Design the end wall of a welded steel tray for a truck's lead-acid battery. A crane sometimes lifts the full tray by its two end walls.
- The long walls are 1,214 mm long and 595 mm high, and they stand 414 mm apart over their outer faces. The end wall closes them and the floor.
- Guides outside the tray leave 6 mm beyond the ends of the long walls, and the tray must slide in freely.
- The full tray weighs about 910 kg. There are two lifting points in each end, and two of the four may carry everything.
- Lifting hooks are 12 mm thick. The cells' lids lie 44 mm below the walls' top, and hooks must pass over them.
- Acid mist and handling by hand; 600 a year.

Between the guides there is room for a 5 mm plate and 1 mm of play, so the wall is a flat sheet of S235, 414 x 595 x 5 mm. It laps over the ends of the long walls and is welded to them and to the floor.

The lifting points are plain 35 mm holes, which need no room outside the wall. They sit 45 mm below the top edge, which leaves 16.5 mm of opening over the cells' lids for a 12 mm hook. Above each hole 27.5 mm of steel remains. With two holes carrying 8.9 kN, tear-out shear is 4,460 N / (2 x 27.5 x 5) = 16 MPa. This holds for an upright pull. Chains that slope by 30 degrees would also draw each hole inward with 4,460 N x tan 30 = 2,575 N and bend the 5 mm wall onto the cells, so the tray must hang from a spreader beam, with its hooks straight above the holes.

The holes are 174 mm apart, even about the middle, so the tray hangs level. The plate is laser-cut, its outer edges are broken by 0.3 mm for hands, and paint after welding keeps off the acid. The rims of the holes are broken by the same 0.3 mm on both faces before the plate is welded in, for the laser leaves them sharp and fingers meet them when the hooks go in.

The part in CadQuery (millimetres):

```python
"""Tray end, drawn flat: x runs along the truck from its load axle, y is the height over the ground, z the thickness."""

import cadquery as cq

EDGE_BREAK = 0.3
TRAY_X = (748, 1162)
TRAY_Z = (315, 910)
TRAY_END_T = 5

result = (
    cq.Workplane("XY", origin=(TRAY_X[0], TRAY_Z[0], 0))
    .box(TRAY_X[1] - TRAY_X[0], TRAY_Z[1] - TRAY_Z[0], TRAY_END_T, centered=False)
    .edges("|Z")
    .fillet(3)
    .faces(">Z")
    .workplane(origin=(sum(TRAY_X) / 2, TRAY_Z[1] - 45, 0))
    .pushPoints([(-87, 0), (87, 0)])
    .hole(35)  # lifting eyes
    .faces("|Z")
    .edges()
    .chamfer(EDGE_BREAK)  # the cut edges and the eyes' rims, where fingers meet them
)
```
